Two of these weights sit on a hub on a petrol engine's shaft. Speed throws them outward against a drum, which drives a tamping rammer.

From the shaft's axis, with X the way the shoe slides:
- Hub: a bar 30 mm wide with rounded ends, 58 mm across. The shoe slides on its flats and rests on its end.
- Room along the shaft: 28 mm.
- Drum bore 98 mm.
- A bonded lining 2.8 mm thick covers 110 degrees of the shoe. It must clear the drum by at least 0.5 mm at rest.
- Two tension springs, 14 mm outside, join the shoes. They hook on 5 mm pins, 26 mm long, pressed into each shoe at X = 21 mm, 27 mm each side. Each pulls 204 N at rest and gains 29 N per mm.
- Grip begins between 2,000 and 2,600 rpm. At 3,600 rpm the pair carries at least 15 N m with a friction of 0.3.
- Quantity: 3,000 a year.

The shoe is mostly mass in the right place, so it is dense: sintered steel, pressed to shape. At 3,000 a year a press tool spares milling the slot and pockets.

It is nearly a half disc of 45.5 mm radius, 27.6 mm thick. With the lining it reaches 48.3 mm, 0.7 mm short of the drum. A slot 30.2 mm wide slides on the hub's bar. The straight edge stops 2 mm from the axis, so the two shoes never touch.

With lining and pins a shoe weighs about 355 g, centred 25 mm out. After 0.7 mm of slide each spring is 1.4 mm longer and the two pull 488 N, which the shoe's pull equals at about 2,235 rpm. At 3,600 rpm the pair carries about 23 N m.

Pockets 15 mm wide and 16 mm deep house the springs. They open to one face, so the punch can form them. The pin holes are drilled and reamed to 4.97 mm for a press fit.

The part in OpenSCAD (millimetres):

```openscad
// Clutch shoe.

$fn = 96;

CLUTCH_W = 28;
BAR_D = 58;
BAR_W = 30;
WEIGHT_R = 45.5;
WEIGHT_W = CLUTCH_W - 0.4;
HOOK = [21, 27];
POCKET_W = 15;
POCKET_DEEP = 16;
HOOK_PIN = [5, 26];
FLAT_X = 2;

HOOKS = [for (s = [-1, 1]) [HOOK[0], s * HOOK[1]]];
PIN_SEAT = HOOK_PIN[0] - 0.03;

eps = 0.01;

// A block up from z = 0 with its upright edges rounded.
module rounded(w, h, r, depth) {
    linear_extrude(depth)
        offset(r)
            square([w - 2 * r, h - 2 * r], center = true);
}

module weight_outline() {
    intersection() {
        circle(WEIGHT_R, $fn = 360);
        translate([FLAT_X, -WEIGHT_R])
            square([WEIGHT_R, 2 * WEIGHT_R]);
    }
}

module spring_pocket(y) {
    translate([0, y, -eps])
        rounded(2 * HOOK[0] + POCKET_W + 2, POCKET_W, POCKET_W / 2 - 0.5, POCKET_DEEP + eps);
}

module weight_blank() {
    difference() {
        linear_extrude(WEIGHT_W) weight_outline();
        translate([0, 0, -eps])
            rounded(BAR_D, BAR_W + 0.2, 4.5, WEIGHT_W + 2 * eps);
        for (p = HOOKS)
            spring_pocket(p[1]);
    }
}

module pin_seats() {
    for (p = HOOKS)
        translate([p[0], p[1], -eps])
            cylinder(d = PIN_SEAT, h = WEIGHT_W + 2 * eps);
}

difference() {
    weight_blank();
    pin_seats();
}
```
